- Carries a wire-feed mechanism on a robot's steel shelf, and keeps its welding voltage, 80 V at most, off the shelf.
- Datum: the shelf's top, z = 0; x along the wire, y across.
- The shelf has four 6.6 mm holes at x -88 and 32, y -30 and 10; their screws come from below.
- The mechanism's underside is at z = 33. It has two M6 threads, opening downward, at x -60 and 4, y -26. It rests on the part between y = -42 and 20.
- The mechanism weighs about 4 kg. In a hard stop allow 120 N sideways, 120 mm above the shelf.
- The mechanism is put together on the bench, and then goes onto the shelf as one unit.
- Spatter and metal dust; 1,500 a year.

A solid block of phenolic laminate carries the load and insulates in one piece, and hot spatter doesn't melt it. At 1,500 a year it is milled from plate, with no mould to pay for. It is 152 x 64 mm and the full 33 mm high, so dust would have to bridge 33 mm on its sides.

The mechanism's two screws come from below, before the block meets the shelf. They sit in 19 mm pockets, 15 mm deep. With a 1.6 mm washer and a 6 mm head, 7.4 mm of air remains between screw and shelf.

The shelf's screws go into four M6 threads cut in the laminate, 14 mm deep. The hard stop gives 120 N x 0.12 m = 14.4 N m. Over rows 40 mm apart that is 180 N a screw, or under 1 MPa of shear in the threads, so no metal inserts are needed.

The model, in CadQuery:

```python
"""Feeder foot."""

import cadquery as cq


def grid(us, vs):
    return [(u, v) for u in us for v in vs]


PITCH = {3: 0.5, 4: 0.7, 5: 0.8, 6: 1, 8: 1.25, 10: 1.5}
TAP_DRILL = {3: 2.5, 4: 3.3, 5: 4.2, 6: 5, 8: 6.8, 10: 8.5}
CLEAR = {3: 3.4, 4: 4.5, 5: 5.5, 6: 6.6, 8: 9, 10: 11, 16: 18}
TAP_RUN_OUT = 3  # pitches of drilled hole under a blind thread
FEED_PLATE, FEED_FOOT = (-114, 86, 33, 177), (-104, 48, -42, 22)
WIRE_AT = (-26, 118)
FEEDER_TAPS = grid((-88, 32), (-30, 10))
FRAME_FOOT_TAPS = grid((-60, 4), [WIRE_AT[0]])

x0, x1, y0, y1 = FEED_FOOT
foot = (
    cq.Workplane("XY")
    .box(x1 - x0, y1 - y0, FEED_PLATE[2], centered=False)
    .translate((x0, y0, 0))
    .edges("|Z")
    .fillet(3)
)

# feeder
foot = (
    foot.copyWorkplane(cq.Workplane("XY"))
    .pushPoints(FEEDER_TAPS)
    .circle(6 / 2)
    .cutBlind(14)
    .copyWorkplane(cq.Workplane("XY"))
    .pushPoints(FEEDER_TAPS)
    .circle(TAP_DRILL[6] / 2)
    .cutBlind(14 + TAP_RUN_OUT * PITCH[6])
)

# frame screw heads
foot = (
    foot.copyWorkplane(cq.Workplane("XY"))
    .pushPoints(FRAME_FOOT_TAPS)
    .circle(19 / 2)
    .cutBlind(15)
)

# frame screws
foot = (
    foot.copyWorkplane(cq.Workplane("XY", origin=(0, 0, 15)))
    .pushPoints(FRAME_FOOT_TAPS)
    .circle(CLEAR[6] / 2)
    .cutBlind(19)
)

result = foot
```
